The joint between a drive's cast housing and its cover has to keep out hose water, though only four M4 screws hold the cover, and 6,000 are closed a year. The joint is one flat plane that rises 8.5° toward the rear. Measured up this slope from its front edge (y = 0), it is 64 mm wide up to y = 26, then 97 wide up to y = 237, on a rim about 4 wide that grows to 6 at the rear. At each screw the rim widens into a boss, which ends about 4 inward of the screw's axis. The screws stand upright at x = ±41.5, y = 33 and 220.5, each inside an aluminium ring 7.9 across and 1.0 thick that sets the gap, seals its own hole and should arrive together with the seal.

With screws 187.5 apart, the seal must close under very little force or the cover would bow between them. Closed-cell EPDM foam, 1.5 thick and squeezed to the rings' 1.0, does this and also follows small errors of the rim.

Because the joint is one plane, the gasket is a flat frame cut from sheet with a steel-rule die, at a low tool cost. Its band is about 3.7 wide on the sides and 5.7 at the rear, which fits the rim.

At each screw the band widens into an ear with a radius of 7. That leaves about 3 of foam round the ring. On the outer side this foam is squeezed and carries the seal past the screw; on the inner side it overhangs the boss and only holds the ring. The hole is 7.7 for a ring of 7.9, so the foam grips it, and gasket and four rings are laid on as one piece.

CAD program (FreeCAD, mm):

```python
"""Cover gasket. Drawn flat, in the plane of the joint."""

import math
import FreeCAD as App
import Part
from FreeCAD import Vector

SHAFT_HEIGHT = 48
HALF = SHAFT_HEIGHT
GASKET, GAP = 1.5, 1  # closed-cell EPDM foam, free and squeezed
STOP_D = 7.9
STOP_GRIP = 0.2
NOSE_HALF, NOSE_BLEND, NOSE_WALL_Y = 31.5, 3, 48
BOX_FRONT, BOX_EDGE_R = 74.5, 3
COVER_END = 283
SEAM_ANGLE = 8.5
COVER_SCREWS = {(41.5, 80.5): 143.5, (41.5, 266): 155.5}  # place of a pair, seen from above, its y level and from 48 ahead of the joint: height of its seat
GASKET_EAR_R = 7
BRIDGE_Y = 276
POWER_Y = 172


def slope(angle):
    return math.tan(math.radians(angle))


COVER_SEATS = [(side * x, y, z) for (x, y), z in COVER_SCREWS.items() for side in (-1, 1)]


def rounded(corners):
    """A face with square corners, each given as x, y and its radius."""
    points = [Vector(x, y, 0) for x, y, _ in corners]
    edges = []
    starts, ends = [], []
    for i, (_, _, r) in enumerate(corners):
        p = points[i]
        u = (points[i - 1] - p).normalize()
        v = (points[(i + 1) % len(points)] - p).normalize()
        starts.append(p + u * r)
        ends.append(p + v * r)
    for i, (_, _, r) in enumerate(corners):
        if r > 0:
            p = points[i]
            middle = p + (starts[i] + ends[i] - p * 2) * (1 - math.sqrt(0.5))
            edges.append(Part.Arc(starts[i], middle, ends[i]).toShape())
        edges.append(Part.LineSegment(ends[i], starts[(i + 1) % len(points)]).toShape())
    return Part.Face(Part.Wire(edges))


def plan(grow, end, nose_y):
    """The outline from above, grown by grow at the front and sides; the rear stays at end."""
    side, nose = HALF + grow, NOSE_HALF + grow
    front, tip = BOX_FRONT - grow, nose_y - grow
    r = min(max(BOX_EDGE_R + grow, 2), HALF - NOSE_HALF - NOSE_BLEND - 0.2)
    return rounded([
        (-nose, tip, r),
        (nose, tip, r),
        (nose, front, NOSE_BLEND),
        (side, front, r),
        (side, end, 0),
        (-side, end, 0),
        (-side, front, r),
        (-nose, front, NOSE_BLEND),
    ])


COVER_REAR = COVER_END - 0.4


def along(y):
    """How far up the sloping joint that y lies."""
    return (y - NOSE_WALL_Y) / math.cos(math.radians(SEAM_ANGLE))


COVER_STOPS = [(x, along(y) + GAP / 2 * slope(SEAM_ANGLE)) for x, y, _ in COVER_SEATS]

thickness = Vector(0, 0, GASKET)
to_joint = Vector(0, -NOSE_WALL_Y, 0)

gasket = plan(0.4, NOSE_WALL_Y + along(COVER_REAR), NOSE_WALL_Y + 0.6).extrude(thickness).translated(to_joint)

window = plan(-3.3, NOSE_WALL_Y + along(BRIDGE_Y + 1), NOSE_WALL_Y + 0.5).extrude(thickness).translated(to_joint)
for x, y, _ in COVER_SEATS:
    cx = x + math.copysign(5, x)
    cy = along(y) + (-5 if y < POWER_Y else 10)
    dx = GASKET_EAR_R + 5
    dy = GASKET_EAR_R + (5 if y < POWER_Y else 10)
    r = GASKET_EAR_R - 0.2
    ear = rounded([
        (cx - dx, cy - dy, r),
        (cx + dx, cy - dy, r),
        (cx + dx, cy + dy, r),
        (cx - dx, cy + dy, r),
    ])
    window = window.cut(ear.extrude(thickness))
gasket = gasket.cut(window)

for x, y in COVER_STOPS:
    gasket = gasket.cut(Part.makeCylinder((STOP_D - STOP_GRIP) / 2, GASKET, Vector(x, y, 0)))

result = gasket
Part.show(result)
```
